Design the upright brace that holds a mower's track beam square to its hull. Take as zero the corner where the 4 mm side plate's outer face meets the level of the beam's top. That level is flat and weldable out to 116 mm, where the beam's edge begins to round, but for three places: the rounded edge of a spacer tube, welded along the plate, out to 4 mm, the rounded seam between that tube and the beam, from 36 to 48 mm out, and a wheel slot from 66 to 98 mm out, whose edge lies 6 mm in front of the brace's middle plane. The brace's middle plane stands across the hull; sprocket teeth sweep to within 16 mm behind it. From 57 mm outward the track's horns pass overhead, 138 mm up. The worst load is the machine's whole 160 kg on one track, acting upward 82 mm out from the plate. Wet, muddy surroundings; 1,200 a year.

The load makes a moment of 1,570 N × 82 mm = 129 N m, which the thin side plate must take without denting. Height is what helps: over 114 mm, the brace's height at the plate, the moment becomes a pair of forces of about 1.1 kN.

The foot reaches 114 mm out, so its weld ends short of the beam's rounded edge. The wheel slot leaves only 3 mm of the beam's top in front of the plate, so the front weld stops on either side of the slot, and the rear one runs through. Where the foot crosses the seam, the seam's weld is ground flush first. The tube's weld to the plate is left out where the brace's square corner sits. From a 6 mm high toe the edge slopes up to a top 12 mm wide, well under the track's horns. With 6 mm plate, half the thickness leaves 13 mm to the sprocket's teeth. The root section's modulus is 6 × 114² / 6 = 13,000 mm³, so it sees only 10 MPa. It is a flat laser-cut piece in S235, welded and then powder-coated with the frame.

CAD program (OpenSCAD, mm):

```openscad
// Gusset.
//
// y is measured from the mower's middle and z from the ground, so the brief's zero corner is at y = 290, z = 148. The brace's middle plane is x = 0.

$fn = 96;

LEVER = 6;
HALF = 290;
BEAM_TOP = 148;
GUSSET = [-56, 262];
GUSSET_REACH = 404;
CORNER_RADIUS = 4;

module gusset(top) {
    // direction square to the sloping edge
    slope = atan2(GUSSET_REACH - HALF - 2 * LEVER, top - BEAM_TOP - LEVER);
    turn = 90 - slope;
    centre = [HALF + 2 * LEVER - CORNER_RADIUS * tan(turn / 2), top - CORNER_RADIUS];
    steps = ceil($fn * turn / 360);

    outline = concat(
        [[HALF, BEAM_TOP], [GUSSET_REACH, BEAM_TOP], [GUSSET_REACH, BEAM_TOP + LEVER]],
        [for (i = [0:steps]) let (a = slope + turn * i / steps)
            centre + CORNER_RADIUS * [cos(a), sin(a)]],
        [[HALF, top]]
    );

    rotate([90, 0, 90])
        linear_extrude(height = LEVER, center = true)
            polygon(outline);
}

gusset(GUSSET[1]);
```
